A toothed belt drives the hollow input shaft of an elbow reducer in a factory arm, and this wheel passes the belt's pull to the shaft at up to 5,500 rpm. The shaft's end face is the datum: the shaft is 42 mm outside and 29 mm inside, with six M3 threads on a 35.5 mm circle, and the 9 mm wide HTD 5M belt runs from 0 to 9 mm beyond the face. The motor's wheel has 36 teeth and side flanges, and the ratio is 1:1. The reducer's cover lies 4 mm behind the face and an outer cover 15 mm in front of it. Torque is 2.4 N m at the drive's peak and about 7 N m in a crash; the wheel runs dry inside a closed arm, and 1,500 are built each year.

At 5,500 rpm the wheel's inertia adds to the motor's, and steel would nearly triple it. I turn the wheel from 6061-T6, mill the teeth and hard anodise it against wear by the belt.

A ratio of 1:1 means 36 teeth, 56.2 mm over the tips. The teeth run from 2 mm behind the shaft's face to 11 mm in front, so the belt has 2 mm to spare on each side, and both covers stay clear. The motor's wheel guides the belt, so this one has no flanges.

The overhang behind the face is bored to 42 mm and centres the wheel on the shaft. A 5 mm web with a 29 mm hole keeps the shaft's bore open and takes six M3 screws, whose heads sit in a 42 mm recess. In a crash each screw's joint holds 7 / (6 × 0.01775) = 66 N by friction, so no key is needed. About 4.9 mm of metal is left under the tooth grooves.

CAD program (CadQuery, mm):

```python
"""J3 pulley."""

import math
import cadquery as cq

LEAD_IN = 0.5  # chamfer at each seat
CLEAR = {3: 3.4, 4: 4.5, 5: 5.5, 6: 6.6, 10: 11}


def polar(r, degrees, about=(0, 0)):
    return about[0] + r * math.cos(math.radians(degrees)), about[1] + r * math.sin(math.radians(degrees))


def girdle(plane, circles):
    """A band laid anticlockwise round circles (x, y, r); a negative r is a hollow."""
    pairs = list(zip(circles, circles[1:] + circles[:1]))
    normals = [math.degrees(math.atan2(b[1] - a[1], b[0] - a[0]) - math.acos((a[2] - b[2]) / math.dist(a[:2], b[:2]))) for a, b in pairs]
    band = plane.moveTo(*polar(circles[0][2], normals[-1], circles[0]))
    for k, a in enumerate(circles):
        come, go = normals[k - 1], normals[k]
        swept = (go - come) % 360 if a[2] > 0 else -((come - go) % 360)
        if k:
            band = band.lineTo(*polar(a[2], come, a))
        band = band.threePointArc(polar(a[2], come + swept / 2, a), polar(a[2], come + swept, a))
    return band.close()


# HTD5 belt
pitch, land = 5, 0.57
depth, bottom, tip, mouth = 2.16, 1.6, 0.48, 2.12

# the unit's shaft, bore and input bolts
shaft, bore_d = 42, 29
pcd, count, m = 35.5, 6, 3

# the wheel
large = 36
start, end = -2, 11
web, recess = 5, 42


def pitch_r(teeth):
    return teeth * pitch / (2 * math.pi)


def tip_d(teeth):
    return 2 * (pitch_r(teeth) - land)


def toothed(teeth):
    """The circles of a pulley's outline: at each groove a rounded tip, the hollow of its bottom, and another tip."""
    r = tip_d(teeth) / 2
    side = math.degrees(math.asin(mouth / (r - tip)))
    groove = ((r - tip, -side, tip), (r - depth + bottom, 0, -bottom), (r - tip, side, tip))
    return tuple((*polar(at, 360 * k / teeth + turn), radius) for k in range(teeth) for at, turn, radius in groove)


# the seat for the shaft, the bore through the web and the recess, as (diameter, z)
inner = [
    (0, start),
    (shaft + 2 * LEAD_IN, start),
    (shaft, start + LEAD_IN),
    (shaft, 0),
    (bore_d, 0),
    (bore_d, web),
    (recess, web),
    (recess, end),
    (0, end),
]
bore = (
    cq.Workplane("XZ")
    .polyline([(d / 2, z) for d, z in inner])
    .close()
    .revolve(360, (0, 0, 0), (0, 1, 0))
)

holes = (
    cq.Workplane("XY")
    .polarArray(pcd / 2, 0, 360, count)
    .circle(CLEAR[m] / 2)
    .extrude(web)
)

result = (
    girdle(cq.Workplane("XY", origin=(0, 0, start)), toothed(large))
    .extrude(end - start)
    .cut(bore)
    .cut(holes)
)
```
